On an indoor robot, each wheel drive is held at the outer end of a swinging steel channel. The piece wanted closes that end and is clamped between gearbox and bearing housing. Heights are from the axle line, depths from the channel's end face.

1. Channel: mild steel, 104 mm wide outside, 3 mm thick, top 43 mm above the axle, legs ending 4 mm below it.
2. A 5 mm spring seat also ends on this face, 4 to 9 mm below the axle, from 36 mm sideways outward.
3. Gearbox on the inner side: 62 mm square, four M6 screws on a 70 mm circle at 45°. They run on into the housing.
4. Housing on the outer side: flange 84 mm across, nose 54 mm across and 4.4 mm long. The gearbox centres itself in the housing.
5. Loads: 300 N up at the tyre, 50 mm out; 10 N m of drive torque.
6. Nothing lower than 55 mm below the axle.
7. Twenty a year.

This is a flat plate that must weld to a steel channel, so it is laser-cut S235 with its edges tumbled.

The thickness follows from the nose. At 5 mm the plate is 0.6 mm thicker than the nose is long, so the screws clamp the plate and not the nose, even if the sheet is rolled 0.4 mm thin.

Because the gearbox centres in the housing, the middle hole only has to clear the nose: 54.4 mm. The screw holes are 6.6 mm. Laser accuracy is enough for both.

The plate is 110 mm wide, 3 mm more than the channel on each side, which leaves a ledge for the fillet weld. It ends 42 mm below the axle, level with the housing's flange. The lower corners are cut off at 45°, 49 mm from the axle, so the flange is still backed all round.

The tyre load makes 300 x 47.5 = 14 N m, or 144 N a screw; the torque adds 71 N. Both are small for M6.

CAD program (build123d, mm):

```python
"""Drive bracket, drawn where it stands on the robot: x points outward, with the channel's end face at x = 150; z points up from the floor, with the axle line at z = 75."""

import math
from build123d import *

STEEL_T = 3
PLATE_T = 5
CLEAR = {3: 3.4, 4: 4.5, 5: 5.5, 6: 6.6, 8: 9}  # ISO 273 medium
WHEEL_D = 150
AXLE_Z = WHEEL_D / 2
CHANNEL_W = 104
CHANNEL_TOP = 118
GEARBOX_X = 150
DRIVE_PCD = 70
NOSE_D = 54
CUT = Mode.SUBTRACT
X, Y, Z = Vector(1, 0, 0), Vector(0, 1, 0), Vector(0, 0, 1)


def polar(r, angle):
    return r * math.cos(math.radians(angle)), r * math.sin(math.radians(angle))


def at(point, axis=Z, x=None):
    """The place at point whose z is axis."""
    return Plane(origin=point, z_dir=axis, x_dir=x).location


def circle_of(pcd, count=4, start=45):
    return [polar(pcd / 2, start + k * 360 / count) for k in range(count)]


def mirrored(half):
    """A whole outline from its right half."""
    return half + [(-x, y) for x, y in half[::-1] if x]


def rod(d, z0, z1, places=((0, 0),), mode=Mode.ADD):
    with Locations(*[(p if isinstance(p, Location) else Pos(*p)) * Pos(0, 0, (z0 + z1) / 2) for p in places]):
        Cylinder(d / 2, abs(z1 - z0), mode=mode)


def bore(d, z0, z1, places=((0, 0),)):
    rod(d, z0, z1, places, CUT)


def outline(points, r=0, inset=0):
    with BuildSketch() as shape:
        Polygon(*(points if sum(a[0] * b[1] - a[1] * b[0] for a, b in zip(points, points[1:] + points[:1])) > 0 else points[::-1]), align=None)
        if inset:
            offset(amount=-inset, kind=Kind.INTERSECTION)
        if r:
            fillet(shape.vertices(), r)
    return shape.sketch


def prism(sketch, z0, z1, plane=Plane.XY, mode=Mode.ADD):
    extrude(plane.offset(z0) * sketch, z1 - z0, dir=plane.z_dir, mode=mode)


AXLES = [at((GEARBOX_X, 0, AXLE_Z), X, Y), at((-GEARBOX_X, 0, AXLE_Z), -X, Y)]

w = CHANNEL_W / 2 + STEEL_T
with BuildPart() as bracket:
    prism(outline(mirrored([(28, AXLE_Z - 42), (w, AXLE_Z - 15), (w, CHANNEL_TOP)]), 3), GEARBOX_X, GEARBOX_X + PLATE_T, Plane.YZ)
    bore(NOSE_D + 0.4, 0, PLATE_T, [AXLES[0]])
    bore(CLEAR[6], 0, PLATE_T, [AXLES[0] * Pos(*p) for p in circle_of(DRIVE_PCD)])

result = bracket.part
```
